- Job: one of two parallel members that carry a tooling plate on a short air-driven slide and take all its side load.
- Datum: the end face at the plate; distances run back from it, slide retracted.
- Plate: round seat 16.25 mm across and 3.2 mm deep. A 5/16-24 screw enters 14.7 mm past the seat's floor. The end must be free to shift 0.2 mm each way before tightening.
- Two PTFE-lined sleeves, bore 15.9 mm, at 13.5 to 38.9 and 64.3 to 89.7 mm.
- A clamp collar, bore 15.9 mm, at 121.4 to 132.5 mm.
- Motion: 25.4 mm forward at 300 mm/s.
- Load: 74 N sideways, 62.7 mm in front of the datum. Sag there, fully out, at most 0.25 mm with play.
- Room: up to 177 mm long.
- Quantity: 2,400 a year, used indoors.

Stiffness and a hard, smooth surface decide this piece. Fully out, the load stands 114 mm beyond the front sleeve's centre. A 15.83 mm steel shaft bends 0.08 mm there and the play adds about 0.09 mm, which keeps within 0.25 mm before any give in the sleeves and the plate joint. Bending stress is only 74 × 114/389 = 22 MPa, so strength is no issue.

Hardened shafting is faced, drilled and tapped at one end, then ground and hard chromed for the lined sleeves. The 15.83 mm is the ground size; the chrome takes up part of the clearance in the 15.9 mm bores.

The end is plain, with no spigot, so it can shift in its seat until the screw pulls it tight. The thread is 16.5 mm deep in a 20 mm hole, so the screw can't bottom. Chamfers of 0.5 mm lead the shaft into the sleeves. It is 157 mm long, which leaves 25 mm behind the collar.

CAD program (CadQuery, mm):

```python
"""Guide shaft. z = 0 is the free rear end; the tapped end at the plate, the brief's datum, is at z = SHAFT_L."""

from math import radians, tan
import cadquery as cq

IN = 25.4
EDGE = 0.4  # edge break
LEAD = 0.5  # lead-in of the shaft's ends
UNF_516 = (7.94, IN / 24, 6.9)  # 5/16-24 UNF
DRILL_SLOPE = tan(radians(59))  # of a 118 degree point
SHAFT_D, SHAFT_L = 15.83, 6.1875 * IN  # ground size, under the chrome
SHAFT_TAP_L, SHAFT_DRILL_L = 16.5, 20


def profile(*points, plane="XZ"):
    """Half the section of a round piece, from (diameter, z) corners."""
    return cq.Workplane(plane).polyline([(d / 2, z) for d, z in points]).close()


def drilled(d, mouth, floor, plane="XZ"):
    """Half the section of a drilled hole from z = mouth down to floor, with its 118 degree point."""
    return profile((0, mouth), (d, mouth), (d, floor), (0, floor - d / 2 / DRILL_SLOPE), plane=plane)


shaft = (
    cq.Workplane("XY")
    .circle(SHAFT_D / 2)
    .extrude(SHAFT_L)
    .edges("%CIRCLE")
    .chamfer(LEAD)
    .cut(drilled(UNF_516[2], SHAFT_L, SHAFT_L - SHAFT_DRILL_L).revolve(360, (0, 0), (0, 1)))
    .faces(">Z")
    .workplane(origin=(0, 0, SHAFT_L))
    .cskHole(UNF_516[0], UNF_516[0] + 2 * EDGE, 90, SHAFT_TAP_L)
)

result = shaft
```
